Six levelling feet carry a wet bench that weighs up to about 630 kg in working order. We need the piece that gives each foot its thread under the frame's sill.

The sill is a tube of S235, 40 mm wide and 60 mm high, with 3 mm walls and 4 mm corner radii. It has 14 mm holes through its top and bottom walls, on the foot's axis. The foot's stem is M12 x 1.75; it passes up through both holes and is locked by a nut on top of the sill. At the normal setting the top of the foot's base is 28 mm below the sill's underside, and the bench must be able to come down 10 mm from there.

On an uneven floor two feet may carry everything: 630 x 9.81 / 2 = 3.1 kN each. The feet are turned on site, after the frame has been coated. Floors are wiped wet. Yearly need: 72.

The sill's own 3 mm wall would hold less than two turns of an M12 thread, so the thread needs a thicker piece. This is a plate of S235, 80 x 30 x 12 mm, laser cut, then drilled and tapped through its middle. It is welded under the sill and powder coated with the frame. The thread is masked, because paint in it would jam the foot.

The 12 mm thickness gives almost seven turns. Taking half of the thread's cylinder as steel, 3100 N / (π x 10.1 x 12 / 2 mm²) is 16 MPa in shear. It also leaves 16 mm above the foot's base, more than the 10 mm that the bench has to come down.

At 30 mm wide, the plate lies on the 32 mm flat between the tube's corner radii. Its long edges come within 2 mm of the inner faces of the sill's side walls, so the thin bottom wall hardly bends.

CAD program (CadQuery, mm):

```python
"""Foot plate."""

import cadquery as cq

FOOT_PLATE_T = 12
FOOT_PLATE_L = 80
FOOT_PLATE_W = 30
FOOT_THREAD = 12

result = (
    cq.Workplane("XY")
    .rect(FOOT_PLATE_L, FOOT_PLATE_W)
    .circle(FOOT_THREAD / 2)
    .extrude(FOOT_PLATE_T)
)
```
